In a robot fish's sealed capsule, a shaft carries the turning from a small gear to a magnet, which drives the propeller through the wall. Distances run from the gear's outer face.

- Gear: acetal, 2.2 mm wide, bored 1.49 mm to be pressed on a straight knurl, 1.62 mm over its ridges.
- Bearing: a plastic guide, bored 2.15 mm, from 5.4 to 15.4 mm.
- Magnet hub: ABS, bored 1.68 mm over a length of 2.2 mm, to be bonded over a knurl of the same size. Its rear face, toward the gear, must stand at 24.7 mm, fixed by the shaft and not by a gauge.
- End bearing: a blind acetal cup, bored 1.65 mm, with a flat floor at 29.5 mm. The magnet pulls the shaft against that floor with 0.7 N, and friction there must be as low as possible.
- Torque up to 1.3 mN m, about 1,040 rpm, both ways.
- Damp air, light grease.
- Quantity: 20,000 a year.

Gear and hub both need a fixed place along the shaft, so it has a thicker middle: 2 mm from 2.2 to 24.7 mm, and 1.5 mm at both ends. The shoulders stop the two parts with no gauge or clip. The middle also fits the guide, with 0.15 mm of play.

Plain ends don't hold these parts reliably: on them the gear is only 0.01 mm tight, less than a moulded bore varies, and the hub is 0.18 mm loose. So each end has a straight knurl of 16 ridges, 1.62 mm over them: from 0.3 to 1.9 mm for the gear, which is 0.13 mm tight on it, and from 25 to 26.9 mm for the hub, which has 0.03 mm a side left for the glue. The second stops there, as the cup's mouth is at 27.4 mm. The hub's bond also holds it against the magnet, which pulls it away from its shoulder.

Stainless 304 stands the damp. The shaft is turned from 2 mm bar on a sliding-head lathe, which leaves the middle as drawn, cuts square shoulders and rolls the knurls. Cold forming doesn't suit it: each end would lose 1 - (1.5 / 2)² = 44% of its section, against about 30% in one free extrusion, and the shoulders would come out conical.

The cup's end is domed, 0.25 mm high, so the 0.7 N bears near the centre, where friction has almost no lever. The gear's end has a 0.3 mm chamfer to start the gear. The whole length is 29.5 mm, to the cup's floor.

Strength decides nothing: 1.3 mN m twists the 1.5 mm end with 16 x 1.3 / (3.14 x 1.5³) = 2 MPa.

CAD program (build123d, mm):

```python
"""Output shaft."""

from build123d import *

PIN_D, PIN_EDGE = 1.5, 0.3
DOME_H = 0.25  # a shaft's end, which takes thrust at one point
END_Y = 69.9
CUP_SEAT = 0.8  # its flat floor
FACE = 2.2
OUTPUT_Y, OUTPUT_BODY_D = 39.6, 2
OUTPUT_SHAFT_L = END_Y - CUP_SEAT - OUTPUT_Y
COUPLING_MAGNET, MAGNET_GAP = (7, 14, 2.5), 0.7  # bore, diameter, thickness
HUB_L = 2.4
INNER_HUB_Y = END_Y - MAGNET_GAP - COUPLING_MAGNET[2]
length = OUTPUT_SHAFT_L
body_d = OUTPUT_BODY_D
body_from = FACE
body_to = INNER_HUB_Y - HUB_L - OUTPUT_Y
domed = False
KNURL_D, KNURL_GAP = 1.62, 0.3  # over its ridges; from each shoulder
HUB_BORE_L = 2.2
knurls = [(PIN_EDGE, body_from - KNURL_GAP), (body_to + KNURL_GAP, body_to + HUB_BORE_L)]  # for the gear and the hub; the second stays clear of the cup

r = PIN_D / 2
with BuildPart() as shaft:
    with BuildSketch(Plane.XZ):
        with BuildLine():
            near = DOME_H if domed else PIN_EDGE
            if domed:
                TangentArc((0, 0), (r, near), tangent=(1, 0))
            else:
                Polyline((0, 0), (r - near, 0), (r, near))
            Polyline((r, near), (r, body_from), (body_d / 2, body_from), (body_d / 2, body_to), (r, body_to), (r, length - DOME_H))
            TangentArc((0, length), (r, length - DOME_H), tangent=(1, 0))
            Line((0, length), (0, 0))
        make_face()
    revolve(axis=Axis.Z)
    # Ridges of the knurls; the shallow grooves that rolling sinks between them aren't drawn
    for start, end in knurls:
        with BuildSketch(Plane.XY.offset(start)):
            with PolarLocations(0, 4, 0, 90):  # the corners of four squares make 16 ridges
                RegularPolygon(KNURL_D / 2, 4)
        extrude(amount=end - start)

result = shaft.part
```
